Design the hand lever of a flat cabinet latch. Sizes run from the handle's turning axis at the door's face. It hinges on a 2.5 mm spring pin, 24 long, 9 below the axis and 5.8 in front of the door, around a tongue 11.6 wide that runs from shoulders 5.2 below the axis and ends 20.2 below. It flips 112° to uncover a keyway 35.5 below, and should stay where it's left. Folded, it rests on a keel 3.6 in front of the door that ends 22.8 below the axis, inside a channel 25 wide. A spring bolt 8 wide, with a 45° tooth whose tip is 22.1 below and 5.4 in front, must hold it there. Lifted 40°, it has to give 2.9 N m with no more than 60 N at its end. It also takes 50 N pulls, sometimes 100 N. It may stand 10 off the door and reach 80 below the axis. Outdoor use, 20,000 a year.

2.9 N m at 60 N needs an arm of 48 mm, or 63 mm of lever at a 40° lift. I end it 68.5 below the axis, for an arm of 52.

It is die cast in zinc and powder coated. The front is crowned and 9 off the door at its middle, so the lever is 5.4 thick there. A tray cored into the back, with 1.6 mm side walls, saves metal and keeps the sections even.

The fork's gap is 12.4, which leaves 0.4 each side of the tongue for coating and play, and arms of 5.8. The pin's holes are drilled at 2.5, so the spring pin grips and its friction holds the flipped lever. A 45° V for the bolt's tooth runs out through the fork, so one slide in the die forms it. A step behind the tip opens the finger gap to 4.5. Small bevels behind the knuckles give the fork room over the housing.

The part in CadQuery (millimetres):

```python
"""Lever."""

import cadquery as cq

DRAFT = 1
CORE_DRAFT = 2
RIB = 1.6
EDGE_R, SMALL_R, CORE_R, BREAK, GAP = 0.8, 0.5, 0.4, 0.3, 0.4
HEIGHT, CROWN_R = 9, 50  # housing and handle share one crowned face
LEVER_PIN_D = 2.5
RUN = 0.1
LEVER_W, LEVER_TOP, LEVER_END, LEVER_BACK = 24, -6, -68.5, -3.6
KNUCKLE_R, TIP_R, TIP_L, TIP_BACK = 1.5, 3, 1.5, -4.5
TONGUE_W, TONGUE_END, TONGUE_R, FORK_END = 11.6, -20.2, 1.5, -20.8
LEVER_PIN_Y = -9
LEVER_PIN_Z = -5.8
TRAY_TOP, TRAY_END, TRAY_FLOOR, TRAY_CORNER = -24.5, -63.5, -6.3, 3  # the lever's cored back
BEVEL_W, BEVEL_H, BEVEL_END = 1, 0.5, -12  # behind the fork's knuckles
TUNNEL_W = 8.2
TOOTH_TIP = -22.1
TOOTH_Z = -5.4
TOOTH_H = 1.8


def crown():
    """All that lies behind the crowned front."""
    return cq.Workplane("XZ", origin=(0, 0, CROWN_R - HEIGHT)).circle(CROWN_R).extrude(2 * CROWN_R, both=True)


def cross_hole(d, y, z):
    return cq.Workplane("YZ", origin=(0, y, z)).circle(d / 2).extrude(LEVER_W, both=True)


def finger_notch(width):
    """The step behind the lever's tip."""
    return (
        cq.Workplane("YZ")
        .polyline([(2 * LEVER_END, TIP_BACK), (LEVER_END + TIP_L, TIP_BACK), (LEVER_END + 2 * TIP_L, LEVER_BACK), (2 * LEVER_END, LEVER_BACK)])
        .close()
        .extrude(width / 2, both=True)
    )


def knuckle_bevels():
    """Keep the fork's outer corners off the housing when the handle is pressed in as it turns."""
    side, low = LEVER_W / 2, LEVER_BACK - BEVEL_H
    return (
        cq.Workplane("XZ")
        .polyline([(side - BEVEL_W, LEVER_BACK), (side, low), (2 * LEVER_W, low), (2 * LEVER_W, LEVER_BACK)])
        .close()
        .extrude(-BEVEL_END)
        .mirror("YZ", union=True)
    )


def lever_groove():
    """A V for the bolt's tooth, drawn out through the fork."""
    lip = TOOTH_Z + FORK_END - TOOTH_TIP
    return (
        cq.Workplane("YZ")
        .polyline([(FORK_END - TOOTH_H, lip - TOOTH_H), (FORK_END, lip - 2 * TOOTH_H), (LEVER_W, lip - 2 * TOOTH_H), (LEVER_W, lip), (FORK_END, lip)])
        .close()
        .extrude(TUNNEL_W / 2 + RUN, both=True)
    )


cast = False

lever = (
    cq.Workplane("XY", origin=(0, (LEVER_TOP + LEVER_END) / 2, LEVER_BACK))
    .rect(LEVER_W, LEVER_TOP - LEVER_END)
    .extrude(-HEIGHT, taper=DRAFT)
    .intersect(crown())
)
lever = lever.faces("<Z").edges("<Y").fillet(TIP_R)
lever = lever.faces("<Z").edges(">Y").fillet(KNUCKLE_R)
lever = (
    lever.edges()
    .filter(lambda e: abs(e.Center().x) > LEVER_W / 2 - 1 and e.Center().z < LEVER_BACK - BREAK)
    .fillet(EDGE_R)
)

# Fork
fork = (
    cq.Workplane("XY", origin=(0, FORK_END / 2, LEVER_BACK))
    .placeSketch(cq.Sketch().rect(TONGUE_W + 2 * GAP, -FORK_END).vertices().fillet(TONGUE_R + GAP))
    .extrude(-HEIGHT, taper=-DRAFT)
)
lever = lever.cut(fork)
lever = lever.edges(cq.selectors.NearestToPointSelector((0, TONGUE_END, -HEIGHT))).fillet(SMALL_R)
lever = lever.cut(finger_notch(2 * LEVER_W)).cut(knuckle_bevels())

# Cored back and the bolt's groove
tray = (
    cq.Workplane("XY", origin=(0, (TRAY_TOP + TRAY_END) / 2, LEVER_BACK))
    .placeSketch(cq.Sketch().rect(LEVER_W - 2 * RIB, TRAY_TOP - TRAY_END).vertices().fillet(TRAY_CORNER))
    .extrude(TRAY_FLOOR - LEVER_BACK, taper=2 * CORE_DRAFT)
    .faces("<Z")
    .edges()
    .fillet(CORE_R)
)
lever = lever.cut(tray).cut(lever_groove())
if not cast:  # tight on the spring pin, so that the lever stays where it is put
    lever = lever.cut(cross_hole(LEVER_PIN_D, LEVER_PIN_Y, LEVER_PIN_Z))

result = lever
```
